Design the hexagonal boss of a robot tool changer's wrist half. It enters the tool and carries six locking rollers. Datums: axis and docking face; angles from a 6 mm dowel at 66 mm radius.

- Tool ring: 104.6 mm hexagon, 20 mm corner radii, flats at 30° and every 60°, 11.2 mm deep, its back edge bevelled 4.6 mm at 45° to seat the rollers; then a 112.8 mm round room; 26.7 mm free depth in all.
- Wrist body: 146 mm recess, 11 mm deep; M6 screws from behind at 65 mm radius, at 45, 75, 105, 135° and opposite.
- Robot screws: 16 mm heads at 62.5 mm radius, in line with the flats.
- Rollers: round-ended, 16 x 30 mm, axes 13 mm forward, reaching 55.4 mm radius; kept captive.
- Cam: 79.9 mm hexagon, sliding inside.
- Roller springs: 8 mm strips rising at 48 mm radius, M2.5 screws at 42.75 mm.
- Sensor: M8x1, 63.5 mm radius, 120°.

Worst roller: 9 kN forward. 300,000 changes, -35 to 80 °C, 300 a year.

A roller pressing with 9 kN over 300,000 changes would dent a soft seat, so the boss is 440C stainless: turned, milled, hardened, then ground on the docking face, cam ways and window flats.

The 104 mm hexagon leaves 0.3 mm a side in the ring. Its corners are cut to 112 mm, because full ones would hit the ring's rounded corners and the 112.8 mm room behind it, which now leaves 0.4 mm a side. The 80 mm cavity guides the cam with 0.05 mm a side.

Each window ends in a 1.2 mm lip with a 15.4 x 29.4 mm opening, so a 16 x 30 mm roller can stand out but not fall out. A 5 mm bar in front of the window takes the roller's push; its bending strength is to be tested.

Six 17 mm notches, open to the rim, clear the robot's screw heads. The M6 holes are blind and stop 2 mm below the docking face. Slots from behind let the spring strips reach the rollers.

CAD program (FreeCAD, mm):

```python
"""Boss."""

import math
import FreeCAD as App
import Part
from FreeCAD import Vector

UP = Vector(0, 0, 1)
DOWN = Vector(0, 0, -1)


def circle_of(d, angles, z=0):
    return [Vector(d / 2 * math.cos(math.radians(a)), d / 2 * math.sin(math.radians(a)), z) for a in angles]


FLATS = range(30, 360, 60)
PLAY = 0.05
REAM_ROOM = 0.6
RECESS_D, RECESS_DEPTH = 146, 11
DOWEL = 6, 6  # d, depth
DOWEL_AT = Vector(66, 0, -RECESS_DEPTH)
ISO_CIRCLE = 125
BOSS_AF, BOSS_D, BOSS_H, BOSS_CHAMFER, BOSS_ROOT = 104, 112, 26, 3, 0.5
FLANGE_D, FLANGE_LEAD = RECESS_D - PLAY, 0.8
CAVITY_AF, CAVITY_R, BOLT_SLOT = 80, 8, 17
# taps: d, pitch, core, depth, drilled
FLANGE_CIRCLE, FLANGE_TAP = 130, (6, 1, 5, 7.5, 9)  # blind, from the back
BOSS_SCREWS = circle_of(FLANGE_CIRCLE, [*range(45, 136, 30), *range(225, 316, 30)], -RECESS_DEPTH)
ROLLER_D = 16
ROLLER_L = 30
ROLLER_Z = 13
WINDOW_PLAY, LIP_T, LIP_H = 0.2, 1.2, 0.3  # the lips keep the rollers captive, and clear them when locked
WINDOW_Z = ROLLER_Z - WINDOW_PLAY / 3  # locked rollers bear on the front edges of their windows
WINDOW_L, WINDOW_H, WINDOW_R = ROLLER_L + 2 * WINDOW_PLAY, ROLLER_D + WINDOW_PLAY, 7.2  # behind the lip only the ground flats carry
FOOT_R = 42.75
FINGER_CIRCLE, FINGER_SLOT_W, FINGER_SLOT_DEPTH, FINGER_SLOT_L = 96, 5, 16.2, 10
LEAF_TAP = 2.5, 0.45, 2.05, 5.5, 6.5
PRESENCE_AT, = circle_of(127, [120])
PRESENCE_MOUTH = 10, 3  # d, depth
PRESENCE_TAP = 8, 1, 7, 13, 15


def counterbore(at, way, d, depth):
    return Part.makeCylinder(d / 2, depth, at, way)


def drill(at, way, d, depth):
    point = Part.makeCone(d / 2, 0, d / 2 * math.tan(math.radians(20)), at + way * depth, way)
    return counterbore(at, way, d, depth).fuse(point)


def ream(at, way, d, depth):
    return counterbore(at, way, d, depth).fuse(drill(at, way, round(d) - 0.2, depth + REAM_ROOM))


def tap(at, way, thread):
    d, _, core, depth, drilled = thread
    return counterbore(at, way, d, depth).fuse(drill(at, way, core, drilled))


def flat_tap(at, way, thread):
    d, _, core, depth, drilled = thread
    return counterbore(at, way, d, depth).fuse(counterbore(at, way, core, drilled))


def slot(length, width, depth):
    """A slot of this overall length along x, centred on the origin and rising to depth."""
    r = width / 2
    x = length / 2 - r
    outline = [
        Part.LineSegment(Vector(-x, -r, 0), Vector(x, -r, 0)),
        Part.Arc(Vector(x, -r, 0), Vector(x + r, 0, 0), Vector(x, r, 0)),
        Part.LineSegment(Vector(x, r, 0), Vector(-x, r, 0)),
        Part.Arc(Vector(-x, r, 0), Vector(-x - r, 0, 0), Vector(-x, -r, 0)),
    ]
    return Part.Face(Part.Wire([c.toShape() for c in outline])).extrude(Vector(0, 0, depth))


def hexagon(across, height, corner, z=0):
    points = circle_of(across / math.cos(math.radians(30)), range(0, 360, 60), z)
    prism = Part.Face(Part.makePolygon(points + points[:1])).extrude(Vector(0, 0, height))
    return prism.makeFillet(corner, [e for e in prism.Edges if e.BoundBox.ZLength > height / 2])


def flange():
    disc = Part.makeCylinder(FLANGE_D / 2, RECESS_DEPTH, Vector(0, 0, -RECESS_DEPTH))
    return disc.makeChamfer(FLANGE_LEAD, [e for e in disc.Edges if e.CenterOfMass.z < -RECESS_DEPTH + 0.01])


# hexagon with its corners turned down to BOSS_D
half = math.degrees(math.acos(BOSS_AF / BOSS_D))
outline = []
for a in FLATS:
    p = circle_of(BOSS_D, [a - half, a + half, a + 30, a + 60 - half])
    outline += [Part.LineSegment(p[0], p[1]).toShape(), Part.Arc(p[1], p[2], p[3]).toShape()]
part = Part.Face(Part.Wire(outline)).extrude(Vector(0, 0, BOSS_H))
part = part.makeChamfer(BOSS_CHAMFER, [e for e in part.Edges if e.CenterOfMass.z > BOSS_H - 0.01])
part = part.fuse(flange()).removeSplitter()
root = [e for e in part.Edges if abs(e.CenterOfMass.z) < 0.01 and e.Length < BOSS_AF]
part = part.makeFillet(BOSS_ROOT, root)
part = part.cut(hexagon(CAVITY_AF, 2 * BOSS_H, CAVITY_R, -BOSS_H))

# tools for one flat, facing +x
bolt_slot = slot(2 * BOLT_SLOT, BOLT_SLOT, RECESS_DEPTH)
bolt_slot.translate(Vector((ISO_CIRCLE + BOLT_SLOT) / 2, 0, -RECESS_DEPTH))
window = Part.makeBox(BOSS_AF / 2 - LIP_T, WINDOW_L, WINDOW_H, Vector(0, -WINDOW_L / 2, WINDOW_Z - WINDOW_H / 2))
window = window.makeFillet(WINDOW_R, [e for e in window.Edges if e.BoundBox.XLength > 1])
lip = slot(ROLLER_L - 2 * LIP_H, ROLLER_D - 2 * LIP_H, BOSS_D / 2)
lip = lip.rotated(Vector(), Vector(1, 1, 1), 120)  # x to y, y to z, z to x
lip.translate(Vector(0, 0, WINDOW_Z))
finger_slot = slot(FINGER_SLOT_L, FINGER_SLOT_W, FINGER_SLOT_DEPTH).rotated(Vector(), UP, 90)
finger_slot.translate(Vector(FINGER_CIRCLE / 2, 0, -RECESS_DEPTH))
leaf_screw = tap(Vector(FOOT_R, 0, -RECESS_DEPTH), UP, LEAF_TAP)
for tool in (bolt_slot, window, lip, finger_slot, leaf_screw):
    for a in FLATS:
        part = part.cut(tool.rotated(Vector(), UP, a))

for p in BOSS_SCREWS:
    part = part.cut(flat_tap(p, UP, FLANGE_TAP))
part = part.cut(ream(DOWEL_AT, UP, *DOWEL))
part = part.cut(counterbore(PRESENCE_AT, DOWN, *PRESENCE_MOUTH))
part = part.cut(tap(PRESENCE_AT, DOWN, PRESENCE_TAP))

result = part
Part.show(result)
```
